- Drives the hollow input of a robot's base reducer from a motor beside it. Datum: the input's end face, on the vertical axis; depths run downward.
- Input: 88 mm outside, six M5 threads on a 76 mm circle, 9 mm deep.
- Pinion: 22 teeth, module 2, 20°, thinned by 0.08 mm. Its axis is 94 mm away, and its teeth run from 1 mm above the face to 19 mm below. Centres may come out 0.09 mm short.
- A 6812 bearing (60 × 78 × 10) steadies the gear, from 19.3 to 29.3 mm deep.
- A cable sleeve, 50 mm across, turns slowly in the middle.
- Room: a greased chamber of 156 mm diameter with its floor 21 mm deep, open below at the bearing and at the pinion. Round the input, 10 mm are free above the face, up to the reducer's output.
- 38 N m at the peak, both ways, 1,080 rpm.
- 300 a year.

A centre distance of 94 mm with 22 teeth of module 2 leaves 72 teeth for this gear. At the peak they carry 38 / 0.072 = 528 N, which is light for an 18 mm face. So I don't harden it: I turn it from quenched and tempered 42CrMo4 and hob it last, and no heat treatment can warp the teeth afterwards.

The teeth are 0.08 mm thin, as the pinion's are. The pair would close only if the centres came 0.16 / (2 tan 20°) = 0.22 mm too near.

A rim 3 mm high fits over the input's 88 mm and centres the gear. The bearing seat stands out below, behind a small shoulder, and both are ground. The six screw heads are sunk 5.5 mm, since only 3 mm is left to the chamber's floor. A 54 mm bore clears the sleeve by 2 mm all round.

The part in CadQuery (millimetres):

```python
"""Centre gear. z runs up from the underside of the teeth; the input's end face is at z = 18."""

import math
import cadquery as cq

LEAD = 0.5
CLEAR = {3: 3.4, 4: 4.5, 5: 5.5, 6: 6.6, 8: 9, 10: 11, 12: 13.5}  # clearance holes
SINK = {3: 6, 4: 8, 5: 9.5, 6: 11}  # counterbores for cap screws
SLIP = 0.04
TIGHT = 0.02
J1_INPUT_D, J1_INPUT_END, J1_INPUT_CIRCLE = 88, 26, 76  # the hollow input shaft of a reducer
B6812_BORE, B6812_WIDTH = 60, 10
WAVE_H = 1.7
J1_SEAT = 280
BOWL_FLOOR = 233
GEAR_MODULE = 2
GEAR_TEETH = 72
GEAR_W = 18
BACKLASH = 0.08
SLEEVE_D = 50


def polar(r, angle):
    return r * math.cos(math.radians(angle)), r * math.sin(math.radians(angle))


def gear_outline(teeth):
    """Involute teeth at 20 degrees, the first one on +x."""
    pitch = GEAR_MODULE * teeth / 2
    base, root, tip = pitch * math.cos(math.radians(20)), pitch - 1.25 * GEAR_MODULE, pitch + GEAR_MODULE

    def half(r):
        a = math.acos(base / r)
        return math.degrees((math.pi * GEAR_MODULE - 2 * BACKLASH) / 4 / pitch + math.tan(math.radians(20)) - math.radians(20) - math.tan(a) + a)

    middle = (root + tip) / 2
    outline = cq.Workplane("XY").moveTo(*polar(root, -half(root)))
    for k in range(teeth):
        at = 360 * k / teeth
        outline = (
            outline.threePointArc(polar(middle, at - half(middle)), polar(tip, at - half(tip)))
            .lineTo(*polar(tip, at + half(tip)))
            .threePointArc(polar(middle, at + half(middle)), polar(root, at + half(root)))
            .lineTo(*polar(root, at + 360 / teeth - half(root)))
        )
    return outline.close()


GEAR_Z, GEAR_SINK = J1_SEAT - J1_INPUT_END - GEAR_W, 5.5

inner, seat, step = SLEEVE_D / 2 + 2, (B6812_BORE + TIGHT) / 2, BOWL_FLOOR + WAVE_H - GEAR_Z
pilot, top = (J1_INPUT_D + SLIP) / 2, GEAR_W + 3

shoulder = cq.Workplane("XY").circle(seat + 2.5).extrude(step)
bearing_seat = (
    cq.Workplane("XY", origin=(0, 0, step))
    .circle(seat)
    .extrude(-B6812_WIDTH)
    .faces("<Z")
    .edges()
    .chamfer(LEAD)
)
rim = (
    cq.Workplane("XY", origin=(0, 0, GEAR_W))
    .circle(pilot + 7)
    .circle(pilot)
    .extrude(top - GEAR_W)
    .faces(">Z")
    .edges(cq.selectors.RadiusNthSelector(0))
    .chamfer(LEAD)
)
bore = cq.Workplane("XY", origin=(0, 0, step - B6812_WIDTH)).circle(inner).extrude(top - step + B6812_WIDTH)

gear = (
    gear_outline(GEAR_TEETH)
    .extrude(GEAR_W)
    .union(shoulder)
    .union(bearing_seat)
    .union(rim)
    .cut(bore)
    .copyWorkplane(cq.Workplane("XY").workplane(invert=True))
    .polarArray(J1_INPUT_CIRCLE / 2, 0, 360, 6)
    .cboreHole(CLEAR[5], SINK[5], GEAR_SINK)
)

result = gear
```
